Cooled water gathers in this tank at the foot of a model engine's radiator and returns to the cylinder. Measure from the middle of its length, at the height of the return pipe's axis. A flat plate, 50 x 8 x 1 mm, is soldered over the tank's open top, 2.5 mm up; six 3 mm tubes enter through it, the outermost 21 mm from the middle. The return pipe, also 3 mm, is soldered into the front wall 20.5 mm to the left. The owner must be able to empty the tank from behind with an M3 x 5 screw on a copper washer, 5.5 mm across and 0.8 mm thick. Behind and below, a gear housing reaches from 11 mm left of the middle rightwards; a petrol tank stands behind from 27 mm leftwards. Water is hot but not under pressure. 300 are made a year.

Draining decides the shape: the outlet must lie at the floor, and a 1.5 mm wall is too thin for an M3 thread. I mill the tank from C360 brass, which solders well, as an open trough 50 x 8 x 6 mm with 1.5 mm walls and floor. Its rim matches the cover plate.

A boss 7 mm wide stands 3.5 mm out from the back wall, so the thread is 5 mm long and the washer has a flat seat. It sits 15 mm left of the middle, so a key passes beside the petrol tank and the water falls clear of the gear housing. The thread's lowest crest is about 0.35 mm above the inside floor, so less than 0.1 ml lies below it.

The return pipe's socket is 3.1 mm, leaving the solder gap. The pocket's corners have a 2.1 mm radius for a 4 mm cutter, and so do the corners where the boss joins the wall.

CAD program (FreeCAD, mm):

```python
"""Lower radiator tank."""

import FreeCAD as App
import Part
from FreeCAD import Vector

SOLDER_GAP = 0.1
WATER_PIPE_X = 20.5
RADIATOR_W = 50
RADIATOR_T = 8
TROUGH_H = 6
TROUGH_WALL = 1.5
TROUGH_R = 2
HEADER_T = 1
DRAIN_X, DRAIN_Z, DRAIN_BOSS_L = -15, -0.4, 3.5  # at the floor of the lower tank, facing back
DRAIN_D = 3
DRAIN_BOSS_W = 7
TUBE_D = 3

TROUGH_FLOOR = -(TROUGH_H + HEADER_T) / 2

Y = Vector(0, 1, 0)
Z = Vector(0, 0, 1)


def edges_along(shape, axis):
    """The straight edges of shape that are parallel to axis."""
    return [
        e for e in shape.Edges
        if isinstance(e.Curve, Part.Line) and abs(e.Curve.Direction.dot(axis)) > 0.999
    ]


def trough():
    """A radiator tank, open side up."""
    body = Part.makeBox(
        RADIATOR_W, RADIATOR_T, TROUGH_H,
        Vector(-RADIATOR_W / 2, -RADIATOR_T / 2, TROUGH_FLOOR),
    )
    body = body.makeFillet(1, edges_along(body, Z))
    rounded_floor = Part.makeBox(
        RADIATOR_W, 2 * RADIATOR_T, 2 * TROUGH_H,
        Vector(-RADIATOR_W / 2, -RADIATOR_T, TROUGH_FLOOR),
    )
    rounded_floor = rounded_floor.makeFillet(TROUGH_R, edges_along(rounded_floor, Y))
    cavity = Part.makeBox(
        RADIATOR_W - 2 * TROUGH_WALL, RADIATOR_T - 2 * TROUGH_WALL, TROUGH_H,
        Vector(-RADIATOR_W / 2 + TROUGH_WALL, -RADIATOR_T / 2 + TROUGH_WALL, TROUGH_FLOOR + TROUGH_WALL),
    )
    cavity = cavity.makeFillet(2.1, edges_along(cavity, Z))
    pipe_socket = Part.makeCylinder(
        (TUBE_D + SOLDER_GAP) / 2, TROUGH_WALL,
        Vector(-WATER_PIPE_X, -RADIATOR_T / 2, 0), Y,
    )
    return body.common(rounded_floor).cut(cavity).cut(pipe_socket)


drain_boss = Part.makeBox(
    DRAIN_BOSS_W, DRAIN_BOSS_L, TROUGH_H,
    Vector(DRAIN_X - DRAIN_BOSS_W / 2, RADIATOR_T / 2, TROUGH_FLOOR),
)
drain_hole = Part.makeCylinder(
    DRAIN_D / 2, DRAIN_BOSS_L + TROUGH_WALL,
    Vector(DRAIN_X, RADIATOR_T / 2 + DRAIN_BOSS_L, DRAIN_Z), -Y,
)

tank = trough().fuse(drain_boss).removeSplitter()

# the boss runs into the back wall with a fillet on each side
root_box = App.BoundBox(
    DRAIN_X - 4, RADIATOR_T / 2 - 0.1, TROUGH_FLOOR,
    DRAIN_X + 4, RADIATOR_T / 2 + 0.1, TROUGH_FLOOR + TROUGH_H,
)
boss_roots = [e for e in edges_along(tank, Z) if root_box.isInside(e.CenterOfMass)]

result = tank.makeFillet(2.1, boss_roots).cut(drain_hole)
Part.show(result)
```
